A clamp jaw hangs at right angles from a horizontal plate and needs stiffening in the corner, on the side where the goods are. Take the corner as zero. M5 screws come down through the plate at 22 and 42 from the jaw, and through the jaw at 26 and 52 below the plate, all in one upright plane 65 mm from the clamp's middle.

A cylinder and its hoses fill the middle out to 55. The jaw's edge is at 70, and nothing should stand past it. Guide rails begin 69 from the jaw, and the goods come up to 94 below the plate.

Gripping tries to tear the corner open with 210 N m, shared by a pair. That makes 600 pieces a year.

Each piece takes 105 N m that opens the corner, so its screws are in tension. Turning about the corner, the outer top screw carries most: 105,000 / (42 + 22²/42) = 2.0 kN. On the jaw's side the lower one carries about 1.6 kN. M5 threads 15 deep in 6061-T6 take that.

The thickness follows from the room. With the screws at 65 and the jaw's edge at 70, a 10 mm plate ends flush outside and stays 5 clear of the hoses. It leaves 2.5 mm of metal at each side of an M5 thread.

The legs are 52 along the plate and 64 down the jaw, just past the last screws. The outer corner is cut off by a slope that starts 28 below the plate, which saves weight and still leaves metal round the lower thread. The blank is cut by laser. All four threads lie in its edges, so they are drilled and tapped in a jig. Both hands are the same piece.

The part in build123d (millimetres):

```python
"""Gusset. Its corner lies at x = -191, z = -128; x runs away from the jaw, z up, and y = 0 is the middle of its thickness."""

import math
from functools import cache
from typing import NamedTuple
from build123d import *

FLOOR = Location()
DRILL_POINT, TWIST_POINT = 140, 118  # degrees: of the drill before a tap or reamer, and before a port
PITCH = {3: 0.5, 4: 0.7, 5: 0.8, 6: 1, 8: 1.25, 10: 1.5, 12: 1.75, 16: 2, 20: 1.5}  # M20 is a cable gland's
TAP_DRILL = {3: 2.5, 4: 3.3, 5: 4.2, 6: 5, 8: 6.8, 10: 8.5, 12: 10.2, 16: 14, 20: 18.5}
CLEARANCE = {3: 3.4, 4: 4.5, 5: 5.5, 6: 6.6, 8: 9, 10: 11, 12: 13.5, 16: 17.5}
COUNTERBORE = {4: 8, 5: 10, 6: 11, 8: 14, 10: 18, 12: 19}
WAYS = {"+X": (1, 0, 0), "-X": (-1, 0, 0), "+Y": (0, 1, 0), "-Y": (0, -1, 0), "+Z": (0, 0, 1), "-Z": (0, 0, -1)}
CENTRE = (0, 0)


def point(side, level, spot=CENTRE):
    """A point from its level along an axis and its two other coordinates, in x, y, z order."""
    xyz = list(spot)
    xyz.insert("XYZ".index(side[-1]), level)
    return xyz


def on(side, level, spot=CENTRE, turn=0):
    """The place at that point whose z looks along side."""
    across = WAYS["+Y" if side[1] == "X" else "+X"]
    return Plane(point(side, level, spot), x_dir=across, z_dir=WAYS[side]).location * Rot(0, 0, turn)


def grid(us, vs):
    return [(u, v) for u in us for v in vs]


def both(v, about=0):
    return about - v, about + v


def rectangle(us, vs, r=0):
    return [(us[0], vs[0], r), (us[1], vs[0], r), (us[1], vs[1], r), (us[0], vs[1], r)]


def outline(corners, axis="Z", level=0):
    """A sketch across the axis through corners (u, v) or (u, v, radius)."""
    spots = [Vector(*point(axis, level, c[:2])) for c in corners]
    ends, edges = [], []
    for k, (corner, here) in enumerate(zip(corners, spots)):
        radius = corner[2] if len(corner) > 2 else 0
        back, ahead = ((spots[(k + n) % len(spots)] - here).normalized() for n in (-1, 1))
        half = math.radians(back.get_angle(ahead)) / 2
        run = radius / math.tan(half) if radius else 0
        ends.append((here + back * run, here + ahead * run))
        if radius:
            crown = here + (back + ahead).normalized() * (radius / math.sin(half) - radius)
            edges.append(Edge.make_three_point_arc(ends[-1][0], crown, ends[-1][1]))
    edges += [Edge.make_line(a[1], b[0]) for a, b in zip(ends, ends[1:] + ends[:1]) if (a[1] - b[0]).length > 1e-6]
    return Face(Wire.combine(edges)[0])


def prism(sketch, axis, start, end, draft=0, mode=Mode.ADD):
    """Extrudes corners, or a sketch that lies at start, to end; it narrows by the draft."""
    face = outline(sketch, axis, start) if isinstance(sketch, list) else sketch.faces()[0]
    way = Vector(WAYS[("+" if end > start else "-") + axis])
    extrude(face if face.normal_at().dot(way) > 0 else -face, abs(end - start), taper=draft, mode=mode)


def revolved(corners, axis="Z", spot=CENTRE, mode=Mode.ADD):
    """Revolves corners (r, level) about the axis through spot."""
    place = on("+" + axis, 0, spot)
    revolve(outline(corners, "Y").moved(place), Axis(place.position, WAYS["+" + axis]), mode=mode)


def disc(d, axis, start, end, spot=CENTRE, bore=0, mode=Mode.ADD):
    revolved(rectangle((bore / 2, d / 2), (start, end)), axis, spot, mode)


class Cut(NamedTuple):
    """A machined feature, made from the side that it is open to."""

    kind: str
    side: str
    level: float  # the mouth of a hole, or the floor of a face
    spots: list
    d: float
    depth: float  # below a hole's mouth, or of the metal over a face
    inner: float = 0  # the cored hole in a bore or face
    spigot: float = 0  # the diameter that a face leaves standing
    sunk: float = 0  # depth of a counterbore
    lead: float = 0  # chamfer at a bore's mouth
    through: bool = False
    rim: list = None

    def below(self, depth):
        return self.level - depth * sum(WAYS[self.side])


def tapped(side, level, m, depth, spots, through=False):
    return Cut("tap", side, level, spots, m, depth, through=through)


PORT_PITCH = {10: 1, 14: 1.5}
PORT_DEPTH = 12


def pilot_hole(cut):
    """Diameter and full depth of the drill that goes before a tap or reamer."""
    if cut.kind == "port":
        return cut.d - PORT_PITCH[cut.d], cut.depth
    if cut.kind == "tap":
        return TAP_DRILL[cut.d], cut.depth + (0 if cut.through else 3 * PITCH[cut.d])
    return cut.d - 0.2, cut.depth + (0 if cut.through else 1.5)


def cavity(cut):
    """The section (r, z) of what a round feature takes away; z = 0 is its level."""
    r, depth = cut.d / 2, cut.depth
    if cut.kind == "face":
        return rectangle((cut.spigot / 2, r), (0, depth))
    if cut.kind == "bore" and cut.lead:
        return [(0, 0), (r + cut.lead, 0), (r, -cut.lead), (r, -depth), (0, -depth)]
    if cut.kind == "clear":
        r = CLEARANCE[cut.d] / 2
        head = [(COUNTERBORE[cut.d] / 2, 0), (COUNTERBORE[cut.d] / 2, -cut.sunk)] if cut.sunk else []
        return [(0, 0), *head, (r, -cut.sunk), (r, -depth), (0, -depth)]
    if cut.kind == "port" or cut.kind in ("tap", "ream") and not cut.through:
        d, end = pilot_hole(cut)
        depth = PORT_DEPTH if cut.kind == "port" else depth
        tip = 0 if cut.through else d / 2 / math.tan(math.radians((TWIST_POINT if cut.kind == "port" else DRILL_POINT) / 2))
        return [(0, 0), (r, 0), (r, -depth), (d / 2, -depth), (d / 2, -end), (0, -end - tip)]
    return rectangle((0, r), (-depth, 0))


def machine(cuts, frame=FLOOR):
    """Takes the features out of the part, one after the other; holes may lie in a frame of their own."""
    for cut in cuts:
        if cut.rim:
            prism(cut.rim, cut.side[1], cut.level, cut.below(-cut.depth), mode=Mode.SUBTRACT)
        else:
            tool = Solid.revolve(outline(cavity(cut), "Y"), 360, Axis.Z)
            with Locations(*[frame * on(cut.side, cut.level, spot) for spot in cut.spots]):
                add(tool, mode=Mode.SUBTRACT)


class Plate(NamedTuple):
    """A flat piece: its outline (corners, or a diameter) across an axis, the levels of its faces, cut holes and later features."""

    rim: object
    axis: str
    span: tuple
    holes: list = ()
    cuts: list = ()


def flat_piece(plate, machined=True):
    with BuildPart() as part:
        if isinstance(plate.rim, list):
            prism(plate.rim, plate.axis, *plate.span)
        else:
            disc(plate.rim, plate.axis, *plate.span)
        machine([*plate.holes, *(plate.cuts if machined else ())])
    return part.part


BLOCK_HALF = (60, 72)
TOOL_X = -85  # the middle of the clamp, between its jaws
CLAMP_POST_HIGH = 44
PLATE_TOP = -BLOCK_HALF[1] - CLAMP_POST_HIGH
PLATE_UNDER = PLATE_TOP - 12
JAW_GAP = 212
FIXED_FACE, MOVING_FACE = both(JAW_GAP / 2, TOOL_X)
GUSSET_THICK = 10
GUSSET_SIZE = (52, 64)
GUSSET_TOP_X, GUSSET_SIDE_Z = (FIXED_FACE + 22, FIXED_FACE + 42), (PLATE_UNDER - 26, PLATE_UNDER - 52)
GUSSET = Plate(
    [(FIXED_FACE, PLATE_UNDER), (FIXED_FACE + GUSSET_SIZE[0], PLATE_UNDER), (FIXED_FACE + GUSSET_SIZE[0], PLATE_UNDER - 28, 4),
     (FIXED_FACE + 20, PLATE_UNDER - GUSSET_SIZE[1], 4), (FIXED_FACE, PLATE_UNDER - GUSSET_SIZE[1])],
    "Y", both(GUSSET_THICK / 2),
    cuts=[tapped("+Z", PLATE_UNDER, 5, 15, grid(GUSSET_TOP_X, [0])), tapped("-X", FIXED_FACE, 5, 15, grid([0], GUSSET_SIDE_Z))],
)


@cache
def make_gusset():
    return flat_piece(GUSSET)


result = make_gusset()
```
